- Carries the middle bomb station of a firefighting drone, as a bridge between the two side beams.
- The beams' inner faces are 434 mm apart. Each has a socket, 25.2 mm bore and 32 mm deep, with a set screw.
- The release unit slides on with a 25.2 mm bore and is fixed by one level M5 cross bolt, 25 mm left of the middle.
- The bomb hangs at the middle: 5 kg with the release, at up to 2.6 g.
- The tube is put in before the second beam closes the frame, and must never hold the beams apart.
- Rain and ash; 300 a year.

Both sockets and the release have round 25.2 mm bores, so a drawn 25 mm tube slides into all three as it comes. It only needs sawing, one drilled hole and anodising.

The length is 433 mm, half a millimetre short at each end, so the beams seat on their own joints and not on this tube.

The load is 5 × 9.81 × 2.6 = 128 N at mid-span. Taken as simply supported, that bends it by 128 × 434 / 4 = 13.8 N·m. A 2 mm wall gives 770 mm³, so the stress is 18 MPa, far below what 6061-T6 stands, and leaves a wall that the set screws do not dent easily.

The 5.1 mm hole runs level through the tube, at mid-height, where bending stress is nearly zero. It fits the M5 bolt closely and keeps the release from turning.

The model, in CadQuery:

```python
"""Centre tube."""

import cadquery as cq

BEAM_X = 220
BEAM_WEB = 3
RIG_D = 25
RIG_WALL = 2
PEG_HOLE = 5.1
RELEASE_BOLT_X = -25

CROSS_HALF = BEAM_X - BEAM_WEB


def arm_tube(d, bore, x0, x1):
    return (
        cq.Workplane("YZ")
        .workplane(offset=x0)
        .circle(d / 2)
        .circle(bore / 2)
        .extrude(x1 - x0)
    )


def make_centre_tube():
    rig = arm_tube(RIG_D, RIG_D - 2 * RIG_WALL, 0.5 - CROSS_HALF, CROSS_HALF - 0.5)
    bolt_hole = (
        cq.Workplane("XZ")
        .center(RELEASE_BOLT_X, 0)
        .circle(PEG_HOLE / 2)
        .extrude(RIG_D, both=True)
    )
    return rig.cut(bolt_hole)


result = make_centre_tube()
```
